Between the 32 mm stem of a robot's gripper and its suction plate stands this piece, which also lets two 3 mm leads out of the stem's 10 mm bore to a pump and a valve on the plate. The stem ends 85 mm above the plate with four M5 threads on a 21 mm circle at 45°; the plate has four M6 threads on a 66 mm circle at 0°, and on it the pump lies at 34.5° and the valve at -10°, with the valve's near face 46 mm from the axis. Angles run anticlockwise as seen from below. It carries 300 N and up to 20 N·m when the arm stops hard, in a dry room, and 200 are needed a year.

The stem's screws need room for their heads, and the leads have to part somewhere. I make the post a bell, turned from aluminium bar and open at the bottom. A 34 mm bore runs up to a roof that is 8 mm thick under the stem. The M5 screws go in from below before the plate is on, and the leads fork inside.

The stem sits 3 mm deep in the roof, which centres it. The wall is 7 mm, so 300 N and 20 N·m together give only about 3 MPa in it. At the edges of the side holes that rises about threefold, to some 8 MPa, which the aluminium bears easily. The foot is 84 mm across and 8 mm thick. That covers the M6 heads with 4 mm to spare and stays 4 mm off the valve. Two 5 mm side holes, 28 mm above the plate, point straight at pump and valve. Sharp edges would chafe the leads, so both ends of each hole are rounded by 0.5 mm.

The model, in CadQuery:

```python
"""Pad post. Z = 0 is its top, round the stem, and Z points down to the plate; angles run anticlockwise as seen from below."""

from math import atan2, degrees
import cadquery as cq

CLEARANCE = {2: 2.4, 3: 3.4, 4: 4.5, 5: 5.5, 6: 6.6, 8: 9, 10: 11, 12: 13.5}
SLIP = 0.02  # added to the stem's radius for its seat
LEAD = 0.5  # lead-in chamfer
STEM_R = 16
STEM_BORE = 5
STEM_SUNK = 3
STEM_SCREWS = (10.5, 4, 5, 20)
POST_R, POST_BORE, POST_LENGTH, POST_FOOT, POST_ROOF = 24, 17, 88, (42, 8), 11
POST_SCREWS = (33, 4, 6, 16)
PUMP_AT = (64, 44)
VALVE_AT = (58, -10)


def pad_post_section():
    foot, thick = POST_FOOT
    seat, shoulder = STEM_R + SLIP, POST_LENGTH - thick
    return [
        (seat, LEAD), (seat + LEAD, 0),
        (POST_R - 3, 0), (POST_R, 3),
        (POST_R, shoulder - 1.5), (POST_R + 1.5, shoulder),
        (foot - 1, shoulder), (foot, shoulder + 1),
        (foot, POST_LENGTH - LEAD), (foot - LEAD, POST_LENGTH),
        (POST_BORE + LEAD, POST_LENGTH), (POST_BORE, POST_LENGTH - LEAD),
        (POST_BORE, POST_ROOF), (STEM_BORE, POST_ROOF),
        (STEM_BORE, STEM_SUNK), (seat, STEM_SUNK),
    ]


LEAD_OUT = POST_LENGTH - 28  # where the pump's and the valve's leads leave the post
HOLE_ROUND = 0.5  # at both ends of the side holes, so that they don't chafe the leads


def screw_holes(screws, first):
    r, count, m = screws[:3]
    return cq.Workplane("XY").polarArray(r, first, 360, count).circle(CLEARANCE[m] / 2).extrude(POST_LENGTH)


def side_hole(x, y):
    hole = cq.Workplane("YZ", origin=(0, 0, LEAD_OUT)).circle(5 / 2).extrude(POST_R + 1)
    return hole.rotate((0, 0, 0), (0, 0, 1), degrees(atan2(y, x)))


def make_pad_post():
    return (
        cq.Workplane("XZ")
        .polyline(pad_post_section()).close()
        .revolve(360, (0, 0, 0), (0, 1, 0))
        .rotate((0, 0, 0), (0, 0, 1), 180)  # its seam lies opposite the side holes, clear of their rounding
        .cut(screw_holes(POST_SCREWS, 0))
        .cut(screw_holes(STEM_SCREWS, 180 / STEM_SCREWS[1]))
        .cut(side_hole(*PUMP_AT))
        .cut(side_hole(*VALVE_AT))
        .edges()
        .filter(lambda e: abs(e.Center().z - LEAD_OUT) < 3 and e.geomType() != "LINE")
        .fillet(HOLE_ROUND)
    )


result = make_pad_post()
```
